A driven wheel hangs on a swinging arm, and a coil spring pushes the arm's tail down to press the wheel on the floor. This part joins the spring to the arm.

Measured from the spring's vertical axis:
- The arm is a 15 mm upright steel plate; its face is 60 mm away and at least 36 mm high there.
- The spring is 44 mm outside and stands on the part, with a 35 mm bump stop inside it.
- An M10 rod on the axis has to be anchored here. Its nut can haul the arm up against the spring's 457 N.
- The 160 mm wheel's axle is 118 mm away, at right angles to the 60 mm direction.
- Up to 25 mm is free below the spring's foot, rod end and locknut included.

Worst load: half of a 670 kg vehicle on the wheel, 3.29 kN at a lever of 130 mm, against 248 mm at the spring. That is 1.72 kN downward on the axis. 400 a year.

The load hangs 60 mm out from the arm, so bending at the root sets the section: 1,720 N × 60 mm = 103 N m. A root 36 mm wide and 15 mm thick has a section modulus of 1,350 mm³ and sees 77 MPa, a third of what S235 yields at. S235 also welds straight to the arm.

Laser cutting gives the whole outline from plate. The end is a round pad of 48 mm, 2 mm larger all round than the spring, and it clears the wheel by at least 14 mm. The neck narrows to 36 mm.

The hole on the axis is tapped M10 through the full 15 mm, so the plate itself anchors the rod, and a thin locknut still fits in the 25 mm below.

The part in CadQuery (millimetres):

```python
"""Arm ear. Seats the spring and the bump stop, and carries the stop rod. Run down, the rod's nut lifts the wheel off the floor."""

import cadquery as cq

REDUCER_Y = 163
ARM_T = 15
STOP_ROD_AT = (-118, 238)
ARM_EAR = (36, 15)
EAR_PAD_D = 48

ear_length = STOP_ROD_AT[1] - REDUCER_Y - ARM_T

result = (
    cq.Workplane("XY")
    .circle(EAR_PAD_D / 2)
    .extrude(ARM_EAR[1])
    .union(
        cq.Workplane("XY")
        .center(0, -ear_length / 2)
        .rect(ARM_EAR[0], ear_length)
        .extrude(ARM_EAR[1])
    )
    .cut(cq.Workplane("XY").circle(10 / 2).extrude(ARM_EAR[1]))
)
```
